This rear wall closes a light-tight imaging cabinet and holds its sockets, fan and white lamp. Positions are (y, z): y left of the middle, z above the bench, in mm.

- Height: z 12 to 502. Side covers have inner faces at y ±230.98 and need M3 threads 5.5 inside the rear face at z 25, 150.5, 276 and 401.5.
- Floor, partition, magnet bracket and roof lap its inner face. M3 screws enter the roof at (-20, 494) and (180, 494), the track shelf at (210, 340).
- Computer sockets: opening y -173.5 to -217.95, z 303.25 to 462.
- Mains inlet: 27.5 wide, 47.5 high at (-198, 75); M3 threads 40 apart.
- Fan, 50 square, holes 40 apart, at (-198, 240); fingers kept out.
- Button, 12 diameter, at (-208, 481).
- Lamp board: M3 supports at (±39.5, 350). Cable clip: M4 at (-115, 330.5).
- A screwdriver reaches a computer screw from the side, 12.7 inside the rear face, z 469.7.
- 300 a year.

Most of this panel's holes belong to bought parts, so it is a flat steel sheet, 1.21 mm thick, cut by laser. The cut-outs need no tools of their own at 300 a year.

Only the two sides are bent. Flanges 14 mm deep turn forward and give the side covers four pressed M3 nuts each. Their outer faces are 461.96 mm apart, the distance between the covers. The top and bottom stay flat, because the roof and the floor lap behind them.

The eight holes for the covers' nuts end only 1 mm from the bend, where this sheet wants at least 2.4 mm, twice its thickness. Cut to size in the flat, they would be pulled oval and grip the nuts badly, so the laser cuts them at 3 mm and they are drilled out to 4.2 mm after bending. The drill takes 0.6 mm off all round, and any oval with it. The model shows the finished holes.

The fan blows through seven slots 4 mm wide with 2 mm of metal between them. They give about 980 mm² of opening and keep fingertips off the blades.

One computer screw lies behind the right flange. A 9 mm hole there, which breaks out through the flange's edge, lets the screwdriver pass.

The inlet's nuts, the lamp's standoffs and the clip's stud are pressed into round holes, so each of these parts is fastened from one side of the panel.

The part in OpenSCAD (millimetres):

```openscad
// Rear panel. x runs back from the cabinet's front, so the rear face is at x = DEPTH;
// y runs to the left as seen from the front, z up from the bench.

$fn = 96;

DEPTH = 390;
WIDTH = 465;
FOOT_H = 12;
TOP = 502;
T = 1.21;  // sheet of chassis; every bend has one thickness inside
COVER_T = 1.52;  // sheet of covers
FLANGE = 14;
EDGE = 5.5;  // the covers' screws stand EDGE from the rim
SCREW_PITCH = 125.5;
SIDE = WIDTH / 2 - COVER_T;
CLEAR_M3 = 3.4;
CLEAR_M5 = 5.5;
VENT_W = 4;
GRILLE_PITCH = 6;  // slots over the fans
DOOR_Y = 217;
PORT_W = 44.45;  // ATX socket opening
PORT_L = 158.75;
PORTS = [-173.5, 462];  // y of the board's side, z of the upper end
ITX_X = 217.5;
ITX_Z = 306;
ITX_HOLE = [159.84, 163.65];  // Mini-ITX, the hole behind the flange
LAMP_HOLES = 79;
LAMP_Z = 350;
LAMP_PLUG = [36, -9];
PANEL_Y = -198;
INLET_CUT = [27.5, 47.5];
INLET_PITCH = 40;
BAY_FAN_SIZE = [50, 15, 40];  // side, depth, pitch of the screws
START_D = 12;

ROWS = [for (n = [0:3]) 25 + n * SCREW_PITCH];
ROOF_SCREWS = [[-20, TOP - 8], [180, TOP - 8]];
SHELF_SCREWS = [[DOOR_Y - 7, 340]];
START = [-208, 481];
INLET = [PANEL_Y, 75];
FAN = [PANEL_Y, 240];
CLIP_ARM = 10.5;
CLIP = [-115, LAMP_Z + LAMP_PLUG[1]];

// the hole that each is pressed into
CLINCH_NUT_M3 = 4.2;
STANDOFF_M3 = 4.2;
STUD_M4 = 4;

eps = 0.1;

// Area within the bent sheet's outside, drawn in by inset.
module outline(inset = 0) {
    hull() {
        for (s = [-1, 1])
            translate([DEPTH - 2 * T, s * (SIDE - 2 * T)])
                circle(r = 2 * T - inset);
        translate([DEPTH - FLANGE - inset, inset - SIDE])
            square([1, 2 * (SIDE - inset)]);
    }
}

module sheet() {
    translate([0, 0, FOOT_H])
        linear_extrude(TOP - FOOT_H)
            difference() {
                outline();
                outline(T);
            }
}

module slot(length, width) {
    hull()
        for (s = [-1, 1])
            translate([s * (length - width) / 2, 0])
                circle(d = width);
}

// Slots across a circle.
module grille(d) {
    rows = floor(d / 2 / GRILLE_PITCH - 0.5);
    for (n = [-rows:rows]) {
        y = n * GRILLE_PITCH;
        translate([0, y])
            slot(round(2 * sqrt(d * d / 4 - y * y)), VENT_W);
    }
}

module pierce(places, d) {
    for (p = places)
        translate(p)
            circle(d = d);
}

// Openings in the back, with y across and z up.
module back_openings() {
    translate(PORTS - [PORT_W, PORT_L])
        square([PORT_W, PORT_L]);
    translate(INLET)
        square(INLET_CUT, center = true);
    translate(FAN)
        grille(BAY_FAN_SIZE[0] - 6);
    pierce([START], START_D + 0.2);
    pierce([for (i = [-1, 1], j = [-1, 1]) FAN + [i, j] * BAY_FAN_SIZE[2] / 2], CLEAR_M5);
    pierce(concat(ROOF_SCREWS, SHELF_SCREWS), CLEAR_M3);
    pierce([for (s = [-1, 1]) INLET + [s * INLET_PITCH / 2, 0]], CLINCH_NUT_M3);
    pierce([for (s = [-1, 1]) [s * LAMP_HOLES / 2, LAMP_Z]], STANDOFF_M3);
    pierce([CLIP - [0, CLIP_ARM]], STUD_M4);
}

difference() {
    sheet();

    translate([DEPTH - T - eps, 0, 0])
        rotate([90, 0, 90])
            linear_extrude(T + 2 * eps)
                back_openings();

    // lets the driver pass the flange
    translate([ITX_X + ITX_HOLE[0], -SIDE, ITX_Z + ITX_HOLE[1]])
        rotate([90, 0, 0])
            cylinder(d = 9, h = 8, center = true);

    // clinch nuts for the covers' screws, in both flanges;
    // cut at 3 in the flat, drilled to this size after bending
    for (z = ROWS)
        translate([DEPTH - EDGE, 0, z])
            rotate([90, 0, 0])
                cylinder(d = CLINCH_NUT_M3, h = 2 * (SIDE + eps), center = true);
}
```
